- A folding drone leg hangs between two of these side pieces. They tie its strut to the pivot and to the lock pin.
- Datum: the pivot's axis. x points toward the hub, y up along the strut.
- Pivot bolt: 5 mm at (0, 0), with 10 mm washers on both sides.
- Lock pin: 5 mm at (31.0, 11.3).
- Strut: its axis is at x = 14. Two collars on it are 38 mm wide along x and 6 mm thick, centred at y = -17 and -37. Each has M3 threads at x = -1.5 and 29.5.
- Room: the hub plate passes 15.5 mm above the pivot when the leg is down, and there the lock pin is level with the pivot.
- Landing load on each piece: 285 N at the pivot, 195 N at the lock pin.
- Damp grass and dust. Low mass matters.
- Four per aircraft, 800 a year.

All the loads lie in one plane, so a flat plate is enough. It is laser-cut from 1.5 mm 7075-T6 and anodised. The pivot bolt presses on it with 285 / (1.5 × 5) = 38 MPa, far below the alloy's yield of about 500 MPa. The thickness does not depend on the strong alloy: 6061-T6, which yields at about 275 MPa, would carry this load at 1.5 mm too. It also costs less and stands damp better, so the piece should be cut from 6061-T6 instead.

The outline follows the holes. A bar with 9 mm end radii joins the pivot and the lock pin. It gives the 10 mm washers a full seat and stays 6.5 mm below the hub plate. Below it the plate widens to 40 mm, 1 mm beyond the collars on each side, and ends 2 mm past the lower one.

The pin holes are 5.1 mm, so that the leg has little play when locked. The four screw holes are 3.2 mm. A 22 × 8 mm slot between the collars takes out metal that carries little.

The part in CadQuery (millimetres):

```python
"""Leg cheek. The pivot is the origin; x points toward the hub, y up the strut."""

import math
import cadquery as cq

THIN_T = 1.5
M3_CLEAR = 3.2
CLAMP_W = 38
CLAMP_T = 6
CLAMP_BOLTS = 31
PIVOT_HOLE = 5.1
SPLAY = 20
STRUT_OFFSET = 14
KNUCKLE = 14
LEG_CLAMPS = (-KNUCKLE - CLAMP_T / 2, -KNUCKLE - CLAMP_T / 2 - 20)
LOCK_Y = 33
CHEEK_EYE_R, CHEEK_MARGIN, CHEEK_WINDOW = 9, 2, (22, 8)


def polar(radius, angle):
    return radius * math.cos(math.radians(angle)), radius * math.sin(math.radians(angle))


CHEEK_BOLTS = [(STRUT_OFFSET + side * CLAMP_BOLTS / 2, z) for z in LEG_CLAMPS for side in (-1, 1)]
CHEEK_LOCK = polar(LOCK_Y, SPLAY)

inner, outer = STRUT_OFFSET + CLAMP_W / 2 + 1, STRUT_OFFSET - CLAMP_W / 2 - 1
foot = LEG_CLAMPS[1] - CLAMP_T / 2 - CHEEK_MARGIN

eyes = (
    cq.Workplane("XY")
    .center(CHEEK_LOCK[0] / 2, CHEEK_LOCK[1] / 2)
    .slot2D(LOCK_Y + 2 * CHEEK_EYE_R, 2 * CHEEK_EYE_R, SPLAY)
    .extrude(THIN_T)
)

# where the outer edge runs into the pivot eye
neck = (outer, -math.sqrt(CHEEK_EYE_R**2 - outer**2), THIN_T / 2)

cheek = (
    cq.Workplane("XY")
    .polyline([(outer, foot), (inner, foot), (inner, -KNUCKLE), CHEEK_LOCK, (outer, 0)])
    .close()
    .extrude(THIN_T)
    .edges("|Z")
    .edges("<Y")
    .fillet(CHEEK_MARGIN)
    .union(eyes)
    .edges("|Z")
    .edges(cq.selectors.NearestToPointSelector(neck))
    .fillet(4)
)

cheek = (
    cheek.faces(">Z")
    .workplane(origin=(0, 0, 0))
    .pushPoints([(STRUT_OFFSET, sum(LEG_CLAMPS) / 2)])
    .slot2D(*CHEEK_WINDOW)
    .cutThruAll()
)
cheek = (
    cheek.faces(">Z")
    .workplane(origin=(0, 0, 0))
    .pushPoints(CHEEK_BOLTS)
    .hole(M3_CLEAR)
)
cheek = (
    cheek.faces(">Z")
    .workplane(origin=(0, 0, 0))
    .pushPoints([(0, 0), CHEEK_LOCK])
    .hole(PIVOT_HOLE)
)

result = cheek
```
